Three terminals of a voltage regulator share one pole when it senses a single phase: the last sensing terminal, the control supply next to it, and the field's plus, two places further on. A removable link has to join them.

- Screw axes, from the control supply: -7.62, 0 and +15.24 mm. The terminal at +7.62 mm is skipped; its metal reaches 4.5 mm from the row, and 1.5 mm of air must remain.
- All three contacts lie at one height. On the one at -7.62 mm, however, another link 0.6 mm thick is already clamped. It comes from the far side and ends 2.2 mm past the screw axis.
- Bays 6.5 mm wide, ending 5.8 mm from the row.
- M3 screws with washers that rise with them; they are only loosened.
- 4 A; 20,000 a year.

Two of the terminals are bare and one already holds a link, so a flat piece would be bent by the screws. I blank this link from 0.6 mm brass and step its first finger up by one thickness. The step lies between 5.1 and 3.4 mm from the screw row, clear of the other link's end at 2.2 mm. It slopes at 25°, with inside radii of 0.6 mm.

Each finger ends in a fork 5.8 mm wide with a 3.2 mm slot, which slides round a loosened screw. Fingers and bows are 3 mm wide: 1.8 mm² for 4 A.

The longer bow passes the skipped terminal with its inner edge 6.5 mm from the row, leaving 2 mm of air. From the near side, the uneven finger spacing matches the three terminals one way up only. Turned over, the link would match them from the far side too, but there a film capacitor stands in the way of the longer bow.

CAD program (OpenSCAD, mm):

```openscad
// Short jumper.

$fn = 96;

PITCH = 7.62;
JUMPER_T = 0.6;
JUMPER_W = 3;
JUMPER_REACH = 9.5;  // from the screw row to the outer edge of the bows
JUMPER_R = 4;
FORK_D = 5.8;
FORK_SLOT = 3.2;
SHORT_FINGERS = [-1, 0, 2];
LAND = 0.5;
JOGGLE_X = -5.6;
JOGGLE_L = 2;
JOGGLE_ANGLE = 25;
JOGGLE_RAMP = (JUMPER_T - 3 * JUMPER_T * (1 - cos(JOGGLE_ANGLE))) / sin(JOGGLE_ANGLE);
JOGGLE = [[LAND, JOGGLE_ANGLE, JUMPER_T], [JOGGLE_RAMP, -JOGGLE_ANGLE, JUMPER_T]];  // straight, angle, inner radius
BEND_STEPS = 8;
eps = 0.01;

function along(angle) = [cos(angle), sin(angle)];
function normal(angle) = [-sin(angle), cos(angle)];

// Centre line of a bent strip, as [point, heading] pairs.
function bent_path(thickness, bends, last, at, way = 0, i = 0) =
    i == len(bends)
    ? [[at, way], [at + last * along(way), way]]
    : let (
        straight = bends[i][0],
        angle = bends[i][1],
        r = sign(angle) * (bends[i][2] + thickness / 2),
        centre = at + straight * along(way) + r * normal(way)
    ) concat(
        [[at, way]],
        [for (k = [0 : BEND_STEPS - 1])
            let (a = way + angle * k / BEND_STEPS) [centre - r * normal(a), a]],
        bent_path(thickness, bends, last, centre - r * normal(way + angle), way + angle, i + 1)
    );

// A strip that lies on z = 0, runs along +x and bends upward at positive angles.
module bent_strip(width, thickness, bends, last) {
    path = bent_path(thickness, bends, last, [0, thickness / 2]);
    rotate([90, 0, 0])
        linear_extrude(width, center = true)
            polygon(concat(
                [for (p = path) p[0] - thickness / 2 * normal(p[1])],
                [for (i = [len(path) - 1 : -1 : 0]) path[i][0] + thickness / 2 * normal(path[i][1])]
            ));
}

module rounded_rectangle(x, y, r) {
    offset(r = r) square([x - 2 * r, y - 2 * r], center = true);
}

module bows(ys) {
    for (i = [0 : len(ys) - 2]) {  // one bow from each finger to the next
        a = ys[i];
        b = ys[i + 1];
        translate([0, (a + b) / 2])
            difference() {
                rounded_rectangle(2 * JUMPER_REACH, b - a + JUMPER_W, JUMPER_R);
                rounded_rectangle(2 * (JUMPER_REACH - JUMPER_W), b - a - JUMPER_W, JUMPER_R - JUMPER_W);
            }
    }
}

module jumper(fingers) {
    ys = [for (k = fingers) k * PITCH];
    linear_extrude(JUMPER_T)
        difference() {
            union() {
                intersection() {
                    offset(r = -0.5) offset(delta = 0.5) bows(ys);  // fillets the notch between the bows
                    translate([-2 * JUMPER_REACH, ys[0] - PITCH])
                        square([2 * JUMPER_REACH, ys[len(ys) - 1] - ys[0] + 2 * PITCH]);
                }
                for (y = ys)  // forks under the screw heads
                    translate([0, y]) rounded_rectangle(FORK_D - 1.4, FORK_D, 1.2);
            }
            for (y = ys)
                hull()
                    for (x = [0, FORK_D])
                        translate([x, y]) circle(d = FORK_SLOT);
        }
}

// The space around the first finger, from x on.
module beyond(x) {
    translate([x, SHORT_FINGERS[0] * PITCH - PITCH / 2, -1.5 * JUMPER_T])
        cube([2 * FORK_D, PITCH, 3 * JUMPER_T]);
}

union() {
    difference() {
        jumper(SHORT_FINGERS);
        beyond(JOGGLE_X + eps);
    }
    // this finger steps up onto the other link
    translate([JOGGLE_X, SHORT_FINGERS[0] * PITCH, 0])
        bent_strip(JUMPER_W, JUMPER_T, JOGGLE, LAND);
    translate([0, 0, JUMPER_T])
        intersection() {
            jumper(SHORT_FINGERS);
            beyond(JOGGLE_X + JOGGLE_L);
        }
}
```
